This part holds the rollers under the driven end of a litter box's drum. It drops into a pit in the base.

Datum: pit floor, under the drum's axis; y along the pit, z up. The pit is 108 deep, 214 long at the top and 211.7 at the floor. Between its inner wall and the drum's gear there is 15 mm of width, 14 at the floor.

- Hub: radius 68, axis at z = 108. It must lift straight out.
- Rollers: 20 across, 7.6 wide, on 5 mm steel pins 13 long. Two under the hub at y = ±55.15, z = 52.85; two beside it at y = ±78.25, z = 108.
- Retaining strap: 8.6 wide, hooks under two more such pins at y = ±92.5, z = 98.
- Base: two 2.9 mm screws into the floor at y = ±15.

The hub presses down with 280 N. The drive pushes it sideways with 470 N, either way, and up with 170 N. Litter dust gets in. 30,000 a year.

Six pins need support at both ends in only 14 to 15 mm of width. That asks for a channel: 13 mm wide outside, 9.2 inside at the top, with side walls of about 1.9 mm. The rollers and the strap's hooks run between the walls.

The worst pin is that of a side roller. Its 470 N bears on two walls, 470 / (2 x 1.9 x 5) = 25 MPa. Acetal takes that, and is tough enough to have the pins pressed in; the holes are 4.96 mm.

Two small screws shouldn't carry the sideways push. I make the saddle 213 mm long, so after 0.5 mm its end meets the pit's wall and passes the force on. The screws only hold it down: their holes are 3.9 mm wide, which gives 0.5 mm of play each way, and the saddle's foot meets the wall after 0.35 mm. The usual 3.2 mm holes would give 0.15 mm, and the screws would take the push first.

This fit is why I choose acetal. PA6 would bear the load too, but it grows by about 0.6 % as it takes up moisture from room air, here 1.3 mm, and the pit leaves 1 mm in all at the top and 0.7 at the floor: the saddle would jam. Acetal grows by about 0.1 %, or 0.2 mm, which leaves 0.5 mm at the floor for the scatter of the two mouldings. The mould gets its final length once the first pits have been measured.

A notch of 70 mm radius, flaring upward, lets the hub drop in and lift out. The saddle is injection moulded with its open side up, and two slides form all the pin holes.

The part in CadQuery (millimetres):

```python
"""Drive saddle. Two rollers carry the drive hub; two more, level with its axis, take the pinion's push to the pit's end walls. The hub strap hooks under two more pins."""

import math
import cadquery as cq

THIN = 2.5
FAR = 400
SIDES = (-1, 1)
CLEAR = {2.2: 2.5, 2.9: 3.2, 3.5: 3.9}


def polar(radius, angle):
    return radius * math.cos(math.radians(angle)), radius * math.sin(math.radians(angle))


AXIS_Z = 298
AXLE_D = 5
HUB_R = 68
NOTCH_R = 69
POCKET_Z = 190
DRIVE_SADDLE = (13, 213, 114.5)  # in acetal: PA6 would swell and jam in the pit
SADDLE_SCREWS = [(0, -15), (0, 15)]
ROLLER_D = 20
ROLLER_W = 7.6
ROLLER_ANGLE = 45
SIDE_ROLLER_GAP = 0.25
STRAP_PIN = (92.5, -10)


def pad(width, depth, z0, z1, draft):
    """A rib, pad or pocket: full size at z0, narrowing toward z1."""
    lean = abs(z1 - z0) * math.tan(math.radians(draft))
    return (
        cq.Workplane("XY", origin=(0, 0, z0))
        .rect(width, depth)
        .workplane(offset=z1 - z0)
        .rect(width - 2 * lean, depth - 2 * lean)
        .loft(ruled=True)
    )


ROLLER_Y, ROLLER_RISE = polar(HUB_R + ROLLER_D / 2, ROLLER_ANGLE - 90)
LOW_ROLLERS = [(way * ROLLER_Y, AXIS_Z + ROLLER_RISE) for way in SIDES]  # y, z: under the hub; heights here count from the ground, 190 below the pit floor
SIDE_ROLLERS = [(way * (HUB_R + ROLLER_D / 2 + SIDE_ROLLER_GAP), AXIS_Z) for way in SIDES]  # beside the drive hub
STRAP_PINS = [(way * STRAP_PIN[0], AXIS_Z + STRAP_PIN[1]) for way in SIDES]


def saddle_holes(rollers):
    axles = (
        cq.Workplane("YZ")
        .pushPoints([(y, z - POCKET_Z) for y, z in rollers])
        .circle((AXLE_D - 0.04) / 2)
        .extrude(20, both=True)
    )
    screws = (
        cq.Workplane("XY")
        .pushPoints(SADDLE_SCREWS)
        .circle(CLEAR[3.5] / 2)  # wide for 2.9 screws, so that the pit's wall takes the sideways push
        .extrude(THIN + 1)
    )
    return axles.union(screws)


def saddle_notch():
    """Room for the hub, flaring upward."""
    r, z = NOTCH_R + 1, AXIS_Z - POCKET_Z
    flare = (
        cq.Workplane("YZ")
        .polyline([(-r + 0.3, z - 2), (r - 0.3, z - 2), (r + 3, z + 8), (-r - 3, z + 8)])
        .close()
        .extrude(FAR, both=True)
    )
    return cq.Workplane("YZ").moveTo(0, z).circle(r).extrude(FAR, both=True).union(flare)


width, length, height = DRIVE_SADDLE
result = (
    pad(width, length, height, 0, draft=0.5)
    .cut(pad(ROLLER_W + 1.6, length - 4.6, height, THIN, draft=0.5))
    .cut(saddle_notch())
    .cut(saddle_holes(LOW_ROLLERS + SIDE_ROLLERS + STRAP_PINS))
)
```
